Two of these hold a 20 kg battery down in a mobile robot and stop it sliding backward, so 800 are made a year. The pack stands on a steel floor with its front against a 6 mm wall. From that wall's rear face it reaches 160 mm back, and its top is 174 mm above the floor. Over each holding point the wall has an opening 32 mm wide, from 170 to 176 mm above the floor. An M6 thread in the floor lies 17 mm behind the pack, and a panel stands 41 mm behind it. Switches on the panel reach forward to 5 mm behind the pack, and the panel is taken out before the battery. A safety stop at 1.2 m/s² in reverse pushes the pack backward with 24 N. Fitters reach the battery only from the rear and should need few tools.

With access only from behind, the front end has to hold without a screw. The strap's tongue passes through the wall's opening and ends 4 mm beyond it; the rear end has a foot with one 7 mm hole for an M6 screw. With the panel out, undo that screw, pull the strap back 10 mm to clear the wall, and the pack is free. The panel has to go first, as its switches leave the strap only 3 mm.

The strap is a 30 mm wide strip of 2 mm S235, laser-cut and folded twice. It lies on the pack's top, runs down its rear face and turns out along the floor. The 24 N of a stop is shared by two straps, so the section has plenty in hand.

The strip passes the 32 mm opening with 1 mm each side. The foot ends 28 mm behind the pack, well short of the panel. Zinc plating protects the cut edges.

The model, in CadQuery:

```python
"""Battery strap. x runs backward and z up: the wall's rear face is at x = 332, the floor's top at z = 31, and the strap's middle at y = 0."""

import cadquery as cq

BASE_Z, BASE_T = 25, 6
FLOOR = BASE_Z + BASE_T
REAR_WALL = 326
CROSS_T = 6
CROSS_TOP = 203
BATTERY = (160, 380, CROSS_TOP - FLOOR)
BATTERY_X = REAR_WALL + CROSS_T
STRAP_W = 30
STRAP_T = 2
BATTERY_END = BATTERY_X + BATTERY[0]
BEND_R = 2
STRAP_Z, STRAP_FOOT = CROSS_TOP + 3, BATTERY_END + 17
STRAP_LINE = [(REAR_WALL - 4, STRAP_Z), (BATTERY_END + 1, STRAP_Z), (BATTERY_END + 1, FLOOR + 1), (BATTERY_END + 28, FLOOR + 1)]

half = STRAP_T / 2
start, top_bend, foot_bend, end = STRAP_LINE
upper = [
    (start[0], start[1] + half),
    (top_bend[0] + half, top_bend[1] + half),
    (foot_bend[0] + half, foot_bend[1] + half),
    (end[0], end[1] + half),
]
lower = [
    (start[0], start[1] - half),
    (top_bend[0] - half, top_bend[1] - half),
    (foot_bend[0] - half, foot_bend[1] - half),
    (end[0], end[1] - half),
]

strap = cq.Workplane("XZ").polyline(upper + lower[::-1]).close().extrude(STRAP_W / 2, both=True)

for (x, z), r in [
    (upper[1], BEND_R + STRAP_T),
    (lower[1], BEND_R),
    (upper[2], BEND_R),
    (lower[2], BEND_R + STRAP_T),
]:
    strap = strap.edges("|Y").edges(cq.selectors.NearestToPointSelector((x, 0, z))).fillet(r)

hole = cq.Workplane("XY", origin=(STRAP_FOOT, 0, FLOOR)).circle(7 / 2).extrude(STRAP_T)

result = strap.cut(hole)
```
